Please design the carrier of the two front wheels of a 78 g indoor robot. It turns by hand about an upright M2 screw and holds its angle by friction.

Heights are from the floor, widths from the pivot axis. The frame's underside is at 10.6, and a steel washer 0.3 thick and 5 across lies between frame and carrier. A wave washer presses from below with 40 N.

Each wheel runs on a level M2 screw at height 7.25, locked by a nut of 4 across flats on each side of the carrier. The wheel's middle plane is 20.45 out, and it needs 4.15 from there to the carrier's mounting face. Two stops lie behind the carrier: at 25 degrees either way they meet an edge 3.0 behind the pivot axis. A hand may push a wheel sideways at floor level with 10 N, and the carrier must spring back. We build one a year.

A single strip with both ends folded down does the whole job. I cut it from 0.5 mm 420 stainless, 6 wide so that its rear edge meets the stops. The ears' outer faces are 16.3 out, which puts the wheels at 20.45. The axle holes are drilled after bending, so both lie on one line.

The sideways push sets the heat treatment. 10 N at the floor acts about 10 mm below the strip and makes 100 N·mm. On a 6 × 0.5 section that is 400 MPa, and 630 MPa if all of it reached the pivot hole. Annealed 420 yields near 350 MPa and would stay bent, so the strip is hardened and spring-tempered after forming.

The inside bend radius is 0.75. The ears end in a full radius 3.4 above the floor, and all three holes are 2.2 for M2.

The part in CadQuery (millimetres):

```python
"""Steering beam. Spring-tempered, so that a hand may force it against its stops. Its top face is z = 0."""

import cadquery as cq

m2_clear = 2.2
front_wheel_d = 14.5
front_axle_z = front_wheel_d / 2
beam_t, beam_w, beam_top, beam_bend_r = 0.5, 6, 10.3, 0.75
ear_x, ear_foot = 16.3, 3.4


def bent_block(half_length, top, radius):
    """A block across the beam, its two upper edges rounded as the strip bends."""
    return (
        cq.Workplane("XY", origin=(0, 0, -beam_top))
        .box(2 * half_length, beam_w, beam_top + top, centered=(True, True, False))
        .edges("|Y and >Z")
        .fillet(radius)
    )


strip = bent_block(ear_x, 0, beam_bend_r + beam_t).cut(
    bent_block(ear_x - beam_t, -beam_t, beam_bend_r)
)

# the round ears, with their axle holes
ears = (
    cq.Workplane("YZ")
    .moveTo(0, ear_foot - beam_top + beam_w)
    .slot2D(2 * beam_w, beam_w, 90)
    .extrude(ear_x, both=True)
    .cut(
        cq.Workplane("YZ")
        .moveTo(0, front_axle_z - beam_top)
        .circle(m2_clear / 2)
        .extrude(2 * ear_x, both=True)
    )
)

beam = strip.intersect(ears).cut(
    cq.Workplane("XY").circle(m2_clear / 2).extrude(2 * beam_t, both=True)
)

result = beam
```
